- Sets how deep two needle bearings go when they are pressed into a hub from opposite sides.
- The hub's bore is 10.95 mm and runs straight through, 22.9 mm long.
- Each drawn-cup bearing is 11 mm outside and 9 mm long, and must end flush with the hub's face.
- A 7 mm axle turns through the middle and must not touch this part.
- It sees the pressing force once, and hardly any load afterwards.
- Greased, inside a child's prosthetic knee; 1,000 needed each year.

The hub's bore has no shoulder, so the bearings need something to stop against. Two 9 mm bearings in 22.9 mm leave 4.9 mm, and that is the spacer's length.

It is 10.9 mm outside, so it drops into the 10.95 mm bore by hand and still lies square behind the cups. The 8 mm bore stays 0.5 mm clear of the axle all round. The wall is 1.45 mm, which backs the cups' ends while they are pressed.

I turn it from 303 stainless bar. The outer edges have 0.3 mm chamfers, so that it starts easily in the bore.

CAD program (FreeCAD, mm):

```python
"""Bearing spacer."""

import FreeCAD as App
import Part
from FreeCAD import Vector

LEAD_IN = 0.3
SIDE_PLAY = 0.05
NEEDLE_L = 9
NEEDLE_STOP_D, NEEDLE_STOP_BORE = 10.9, 8  # spacer that the hub's two bearings are pressed against
WASHER_T = 0.5
CHEEK_IN_D = 12
D_HUB_HALF = CHEEK_IN_D - WASHER_T - SIDE_PLAY


def tube(outer, inner, length, lead=0.0):
    """From z = 0 up, with a lead-in at both ends."""
    piece = Part.makeCylinder(outer / 2, length)
    if lead:
        rims = [e for e in piece.Edges if isinstance(e.Curve, Part.Circle)]
        piece = piece.makeChamfer(lead, rims)
    return piece.cut(Part.makeCylinder(inner / 2, length))


def make_bearing_spacer():
    return tube(NEEDLE_STOP_D, NEEDLE_STOP_BORE, 2 * (D_HUB_HALF - NEEDLE_L), LEAD_IN)


result = make_bearing_spacer()
Part.show(result)
```
